Between the metal lid ring of a spin coater and its clear dome sits a spacer through which two liquid lines pass, at up to 2 bar, to nozzles inside. From its underside as datum, it drops into a seat 261.2 mm across and 3 mm deep with a bore of 254 mm, where four screw heads reach in to radius 129.5 mm from outside; on top it takes the dome's flange, 232 mm across and 2.5 mm thick, held by M4 screws with 12 mm washers. Both lines need an R1/8 fitting inside and outside, at 16 mm height and at 69° and 90° anticlockwise from the machine's right, drops on its underside must not fall on the plate, whose corners sweep a radius of 108 mm, and 150 are built a year for developer and water.

HDPE resists developer, is light on the lid and takes pipe threads directly. The ring is turned from thick-walled tube, which wastes less than plate.

The wall runs from 104 to 128 mm radius. Its 24 mm give both fittings of a line their thread in a single G1/8 hole. At 2 bar the liquid pushes on a fitting with only about 15 N.

The foot is a flange of 260.8 mm, 3 mm thick. The screw heads overlap it by about 1 mm and clear the wall above. The underside is a cone that falls 8 mm from the bore to 126 mm radius, so drops run outward and fall well outside the plate.

On top, a recess of 232.6 x 2.5 mm centres the dome flush. Four M4 threads, 13 mm deep, stand outside it at 120.5 mm radius, so the dome's flange needs no holes.

The model, in OpenSCAD:

```openscad
// Dome ring.

$fn = 96;

PLATE_T = 9.53;
PIPE_D = 9.73;
M4 = [0.7, 3.3];  // pitch, core
RING_IN = 127;
RING_OUT = 151;
RING_Z = 3;
RING_SEAT_R = 130.6;
RING_SEAT_H = 3;
RING_TOP = RING_Z + PLATE_T;
WHITE_IN = 104;
WHITE_OUT = 128;
WHITE_H = 32;
WHITE_CONE_H = 8;
WHITE_Z = RING_TOP - RING_SEAT_H;
DOME_T = 2.5;
DOME_FLANGE_R = 116;
DOME_SCREW_R = 120.5;
DOME_SCREW_TURN = 40;
DOME_TAP = 13;
SPRAY_TURN = 90;
RINSE_TURN = 69;
FEED_Z = 25.5;
TOP_ROUND = 1.5;
CONE_ROUND = 3;
eps = 0.01;

flange = RING_SEAT_R - 0.2;
recess = DOME_FLANGE_R + 0.3;
seat = WHITE_H - DOME_T;

// Points of an arc about a centre, from one angle to another.
function arc(centre, r, from, to, steps = 24) =
    [for (i = [0:steps]) let (a = from + (to - from) * i / steps)
        centre + r * [cos(a), sin(a)]];

// A core hole runs on under the tap's tip.
function core_depth(thread, depth) = depth + round(16 * thread[0]) / 10;

// A place on a circle, with x pointing outward.
module polar(radius, angle, z = 0) {
    rotate([0, 0, angle]) translate([radius, 0, z]) children();
}

// A blind thread, down from the origin.
module tapped_hole(d, thread, depth) {
    drilled = core_depth(thread, depth);
    translate([0, 0, -depth]) cylinder(d = d, h = depth + eps);
    translate([0, 0, -drilled]) cylinder(d = thread[1], h = drilled);
}

// Half a section about z.
module section() {
    foot = RING_IN - 1;
    sweep = 90 - atan2(WHITE_CONE_H, foot - WHITE_IN);
    polygon(concat(
        [[foot, 0], [flange, 0], [flange, RING_SEAT_H], [WHITE_OUT, RING_SEAT_H]],
        arc([WHITE_OUT - TOP_ROUND, WHITE_H - TOP_ROUND], TOP_ROUND, 0, 90),
        [[recess, WHITE_H], [recess, seat], [WHITE_IN, seat]],
        arc([WHITE_IN + CONE_ROUND, WHITE_CONE_H + CONE_ROUND * tan(sweep / 2)],
            CONE_ROUND, 180, 180 + sweep)
    ));
}

difference() {
    rotate_extrude($fn = 360) section();
    for (k = [0:3])
        polar(DOME_SCREW_R, DOME_SCREW_TURN + 90 * k, WHITE_H)
            tapped_hole(4, M4, DOME_TAP);
    for (turn = [SPRAY_TURN, RINSE_TURN])
        polar(0, turn, FEED_Z - WHITE_Z)
            rotate([0, 90, 0]) cylinder(d = PIPE_D, h = RING_OUT);  // G1/8
}
```
